- Surrounds the propeller of a small reversible underwater thruster at a drone's wing tip, carries the motor's support, and smooths the flow behind the hub.
- Datum: the propeller's axis, with 0 at the motor's mounting plane and plus forward.
- Propeller: 64.2 mm across, blades centred at -14; hub 32 mm across, its screw heads ending at -27.4.
- Motor support: sits on plane 0 with four feet of 6.5 mm on a 74 mm circle, one of them toward the wing. Tapping screws of 2.2 mm enter from ahead.
- Wing-side seat: a flat face 41 mm from the axis, 22 mm wide, with M3 screws at ±6 mm across and at -10 and -25 along the axis. They come from the wing side.
- Thrust: 30 N either way, all of it through that seat.
- Salt water with sand; flooded, 50 m.
- 50 a year.

Duct, mounting pad, vanes and tail cone would be four pieces by most processes. Sintered in PA12 they are one, and with the axis upright the bore comes out round.

The bore is 66 mm, 0.9 mm clear of the blade tips. The inlet is rounded and the outlet flares over its last 6 mm, as thrust is needed both ways. The ring is 34 mm long and 78 mm across.

A 22 mm wide pad carries four M3 inserts. Thrust at 41 mm makes 30 × 0.041 = 1.2 N·m; the screw rows are 15 mm apart, so each of two screws pulls 41 N.

Four posts of 6.5 mm take the motor support, with 1.75 mm pilots for the tapping screws. The 32 mm tail cone starts at -29, 1.6 mm behind the hub's screw heads, on four vanes 1.6 mm thick. It is hollow, and a 2 mm hole in its tip drains it.

The part in CadQuery (millimetres):

```python
"""Nozzle. The nozzle, with its mounting pad toward -x and the tail cone on four vanes."""

import cadquery as cq

SHELL = 1.5  # the tail cone's wall is 1 mm more than this at its front: 2.5
CHEEK_W = 22
NOZZLE_D, NOZZLE_BORE, NOZZLE_L = 78, 66, 34
ARM_R = 37
ARM_FOOT_D = 6.5
PAD_R, PAD_SCREWS = 41, [(y, z) for y in (-6, 6) for z in (-10, -25)]
POD_D = 32
TAIL_CONE_Z = (-29, -57)
TAPPING_PILOT = 1.75


def ogive(d, z0, z1):
    """A pointed cone whose side leaves the front face at a right angle."""
    width, height = d / 2 - 1.5, z0 - z1
    return (
        cq.Workplane("XZ")
        .moveTo(0, z1)
        .lineTo(0, z0)
        .lineTo(d / 2, z0)
        .radiusArc((1.5, z1), (width**2 + height**2) / (2 * width))
        .close()
        .revolve(360, (0, 0, 0), (0, 1, 0))
    )


outer, bore = NOZZLE_D / 2, NOZZLE_BORE / 2
nozzle = (
    cq.Workplane("XZ")
    .moveTo(bore, -5)
    .lineTo(bore, 6 - NOZZLE_L)
    .lineTo(bore + 2.5, -NOZZLE_L)
    .lineTo(outer - 1, -NOZZLE_L)
    .lineTo(outer, -10)
    .lineTo(outer, -2)
    .radiusArc((outer - 2, 0), -2)
    .lineTo(bore + 3, 0)
    .radiusArc((bore, -5), -6)
    .close()
    .revolve(360, (0, 0, 0), (0, 1, 0))
)

arm_feet = (
    cq.Workplane("XY", origin=(0, 0, 2 - NOZZLE_L))
    .polarArray(ARM_R, 0, 360, 4)
    .circle(ARM_FOOT_D / 2)
    .extrude(NOZZLE_L - 2)
)
pad = cq.Workplane("XY", origin=(-PAD_R, 0, 4 - NOZZLE_L)).box(
    PAD_R - bore - 1, CHEEK_W, NOZZLE_L - 9, centered=(False, True, False)
)

vane_start, vane_end = POD_D / 2 - 2, bore + 3
vanes = (
    cq.Workplane("XY", origin=(0, 0, -NOZZLE_L))
    .polarArray((vane_start + vane_end) / 2, 45, 360, 4)
    .rect(vane_end - vane_start, 1.6)
    .extrude(TAIL_CONE_Z[0] + NOZZLE_L)
)

nozzle = (
    nozzle.union(arm_feet)
    .union(pad)
    .union(ogive(POD_D, *TAIL_CONE_Z))
    .union(vanes)
    .cut(ogive(POD_D - 2 * SHELL - 2, TAIL_CONE_Z[0], TAIL_CONE_Z[1] + 4))
)

tip_hole = (
    cq.Workplane("XY", origin=(0, 0, TAIL_CONE_Z[1]))
    .circle(1)
    .extrude(TAIL_CONE_Z[0] - TAIL_CONE_Z[1])
)
arm_holes = (
    cq.Workplane("XY")
    .polarArray(ARM_R, 0, 360, 4)
    .circle(TAPPING_PILOT / 2)
    .extrude(-8)
)
insert_holes = (
    cq.Workplane("YZ", origin=(-PAD_R, 0, 0))
    .pushPoints(PAD_SCREWS)
    .circle((3 + 1) / 2)
    .extrude(6)
)

result = nozzle.cut(tip_hole).cut(arm_holes).cut(insert_holes)
```
